- Side wall of the box beam inside a rubber track; two walls make a beam. Places are (rearward, up) from the middle axle.
- Fixed axles, with M16 end bolts, at -235, 0 and 235.
- Two 80 mm square tubes, centred at -430 and 345, lie on top of the beam at 155.
- The outer wall takes M10 weld nuts at (-430, 121) and (345, 121).
- Rocking arms on the ±235 axles carry rollers 118 inward and 177 outward, and swing 3° each way. Their bolts and 30 mm washers pass through the wall's plane.
- The front wheel, radius 130, draws back to (-625, 65) for track changes; the slack track must then clear the wall.
- Load: 14.7 kN on either rocking axle, 24 kN of track pull lengthwise, at a height of 111, in the part of the beam behind -90.
- Mud and stones. 600 a year.

A deep, thin web suits a beam loaded from below and held from above. I laser cut it from 5 mm S355, 185 high, and use one outline for all four walls; the nut holes are simply left empty on the inner ones.

The swinging roller bolts would hit the wall, so four notches, 42 wide, open its lower edge. Each leaves 4 mm above the washer at full swing.

The notches are also the weakest places, with 127 to 130 mm of height left at the first three. The rearmost leaves only 28 mm to the sloping end, but it lies behind the rear tube, where the axle loads don't bend the wall. A load of 14.7 kN on the front axle gives 1.71 kN m at the notch behind it. On two walls with 28.1 cm³ that is 61 MPa. At the notch behind the middle axle bending reaches 41 MPa and the track's pull adds at most 36, still far below yield.

The nose ends at -746, which is 9 mm behind the drawn-back wheel's rim, so the wall doesn't hold the slack track. Axle holes are 17.5 and nut holes 12.5.

CAD program (CadQuery, mm):

```python
"""Beam side. The origin lies 125 below the middle axle; x runs to the rear and z up. Its nose stays behind the drawn-back idler, so that the track goes slack enough to come off."""

from math import radians, sin
import cadquery as cq

BOTH = (-1, 1)
CLEAR = {3: 3.4, 4: 4.5, 5: 5.5, 6: 6.6, 8: 9, 10: 11, 12: 13.5, 16: 17.5, 20: 21}  # clearance holes
NUT_HOLE = {8: 10.5, 10: 12.5, 12: 15}  # for the pilots of weld nuts, DIN 929
ROLLER_Z = 125
BOGIE_X = 235
BOGIE_ARMS = (-118, 177)
BOGIE_SWING = 3
BEAM_T = 5
BEAM_TOP = 280
BEAM_FOOT = 95
BEAM_FRONT = -715
BEAM_END = 410
GUIDES = (-430, 345)
SLIDE_BOLT_Z = 246


def contour(*corners):
    """A plate with the given outline; a third number rounds that corner."""
    plate = cq.Workplane("XZ").polyline([c[:2] for c in corners]).close().extrude(BEAM_T / 2, both=True)
    for c in corners:
        if len(c) > 2:
            plate = plate.edges(cq.selectors.NearestToPointSelector((c[0], 0, c[1]))).fillet(c[2])
    return plate


beam = contour((BEAM_FRONT, BEAM_TOP), (-746, 220, 30), (-746, 160, 30), (-705, BEAM_FOOT, 30), (492, BEAM_FOOT, 12), (BEAM_END, 235, 30), (BEAM_END, BEAM_TOP))
beam = (
    beam.faces("<Y").workplane(origin=(0, 0, 0))
    .pushPoints([(x, ROLLER_Z) for x in (-BOGIE_X, 0, BOGIE_X)]).hole(CLEAR[16])
    .pushPoints([(x, SLIDE_BOLT_Z) for x in GUIDES]).hole(NUT_HOLE[10])
)

for arm in BOGIE_ARMS:  # the axle bolts swing free in these notches
    top = ROLLER_Z + 19 + abs(arm) * sin(radians(BOGIE_SWING))
    for end in BOTH:
        notch = (
            cq.Workplane("XZ")
            .center(end * (BOGIE_X + arm), (60 + top) / 2)
            .rect(42, top - 60)
            .extrude(BEAM_T, both=True)
            .edges("|Y").fillet(19)
        )
        beam = beam.cut(notch)

result = beam
```
